- Job: the beam of one suspension arm on a small six-wheel rover, joining a front wheel's carrier, a central pivot hub and a rear fitting.
- All three neighbours have square sockets 9.7 mm across. Measured along the bar from the hub's centre, the front socket runs from -75 to -91.3, the hub from -10 to +10, and the rear socket from +78.5 to +91.3.
- One M3 countersunk screw holds each neighbour: at -85 from below, at 0 and +85 from the side. No nut can be reached.
- Worst load: 80 N upward on the rear fitting, 91 mm behind the pivot. With 40 N upward at the front wheel, 129 mm ahead of the pivot, the bar's bending ahead of the hub should raise the wheel by no more than about 1 mm.
- Light weight counts.
- Needed: 200 a year.

Stiffness decides the material. Over 129 mm, 40 N would bend a solid printed bar of this size by about 21 mm. Square aluminium tube, 9.525 mm with a 1.6 mm wall, bends 0.75 mm and weighs 25 g. It slides into the 9.7 mm sockets with 0.2 mm of play.

The stress at the middle hole is 80 x 91 / 114 = 64 MPa, far below the alloy's yield of about 276 MPa.

With no room for nuts, the tube itself takes the threads. Each M3 hole is tapped through both walls, and 1.6 mm gives about three turns in each. The front hole runs vertically and the other two across, to suit the screws.

The tube is sawn to 182 mm, which leaves 0.3 mm before each socket's floor. It is drilled and tapped in a jig, tumbled to take off the burrs, and anodised.

The part in build123d (millimetres):

```python
"""Rocker bar."""

from build123d import *

BAR = 9.525
BAR_WALL, BAR_CORNER_R = 1.6, 0.8
BAR_L = 182
BAR_END_HOLE, BAR_THREAD = 85, 3
BAR_HOLES = [((-BAR_END_HOLE, 0, -BAR / 2), (0, 0, 1)), ((0, -BAR / 2, 0), (0, 1, 0)), ((BAR_END_HOLE, -BAR / 2, 0), (0, 1, 0))]
UP = (Align.CENTER, Align.CENTER, Align.MIN)


def facing(origin, z, x=None):
    return Plane(origin, x_dir=x, z_dir=z).location


with BuildPart() as bar:
    with BuildSketch(Plane.YZ):
        RectangleRounded(BAR, BAR, BAR_CORNER_R)
        Rectangle(BAR - 2 * BAR_WALL, BAR - 2 * BAR_WALL, mode=Mode.SUBTRACT)
    extrude(amount=BAR_L / 2, both=True)
    with Locations(*[facing(at, along) for at, along in BAR_HOLES]):
        Cylinder(BAR_THREAD / 2, BAR, align=UP, mode=Mode.SUBTRACT)  # M3 through both walls

result = bar.part
```
